The first two blade rows of our turbomolecular pump catch gas from a 102 mm opening and drive it downward. Both rows use this disc: 1,200 a year.

It sits on a plain rotor hub, 40.07 mm in diameter, stacked on another disc; only the lower of the two carries one itself. Datum is the lower contact face; the upper one is at 15 mm.

Fixed parts around it:
- vanes below, reaching up to 4.9 mm
- vanes above the lower row, starting at 14.75 mm
- the vanes' inner rings, 49.4 mm bore, level with both contact faces
- an outer wall of 103.4 mm bore

Nothing may touch. The rotor turns at 48,000 rpm, clockwise seen from the inlet, for five years without a stop, in vacuum and at up to 120 °C. No lubricant or loose part is allowed.

At 48,000 rpm the blades load themselves. From 25 to 51 mm radius, the pull at the root is 2,810 x 5,027² x (0.051² - 0.025²) / 2 = 70 MPa. 7075 aluminium carries that, and an estimated 210 MPa at the bore, still to be tested. Its bar is bought in temper T7351, because the shrink fit keeps the bore in tension for years and T6 could crack.

The bore is 40 mm, 0.07 mm smaller than the hub, so the disc needs no key or screw. The hub is 15 mm high and 48 mm across, which clears the fixed rings by 0.7 mm.

Sixteen blades, 0.9 mm thick, lie at 35° with the upper edge leading, so they strike molecules downward. They fill 5.7 to 13.7 mm of the height, 0.8 mm above the lower vanes and 1 mm below the upper ones. The tips clear the wall by 0.7 mm.

The disc is turned, then five-axis milled. At the root the blades stand 2π x 25 / 16 x sin 35° - 0.9 = 4.7 mm apart, which lets the cutter in.

CAD program (FreeCAD, mm):

```python
"""Inlet rotor disc."""

import math

import FreeCAD as App
import Part
from FreeCAD import Vector

EDGE = 0.5
TIP_R = 51
HUB_R = 24
CUP_R = 20
PITCH, ROOT, HEIGHT, ANGLE, THICK, COUNT = 15, 25, 8, 35, 0.9, 16  # pitch, blade root, blade height, angle, thickness, count

X, Z = Vector(1, 0, 0), Vector(0, 0, 1)
ORIGIN = Vector(0, 0, 0)

high = PITCH - 1.3
low = high - HEIGHT


def disc_body():
    points = [
        (CUP_R + EDGE, 0), (HUB_R, 0), (HUB_R, low), (ROOT, low),
        (ROOT, high), (HUB_R, high), (HUB_R, PITCH), (CUP_R + EDGE, PITCH),
        (CUP_R, PITCH - EDGE), (CUP_R, EDGE)]
    section = Part.makePolygon([Vector(r, 0, z) for r, z in points + points[:1]])
    return Part.Face(section).revolve(ORIGIN, Z, 360)


def make_rotor_disc():
    """It turns clockwise seen from the inlet; the upper edge of each blade leads."""
    length = TIP_R - ROOT + 2
    width = HEIGHT / math.sin(math.radians(ANGLE))
    blade = Part.makeBox(length, width, THICK, Vector(-length / 2, -width / 2, -THICK / 2))
    blade.Placement = App.Placement(
        Vector((ROOT + TIP_R) / 2, 0, (low + high) / 2), App.Rotation(X, -ANGLE))

    # the cylinder's seam is turned away from the blade tip
    band = Part.makeCylinder(TIP_R, HEIGHT, Vector(0, 0, low)).rotated(ORIGIN, Z, 180)
    blade = blade.common(band)

    blades = [blade.rotated(ORIGIN, Z, i * 360 / COUNT) for i in range(COUNT)]
    return disc_body().multiFuse(blades).removeSplitter()


result = make_rotor_disc()
Part.show(result)
```
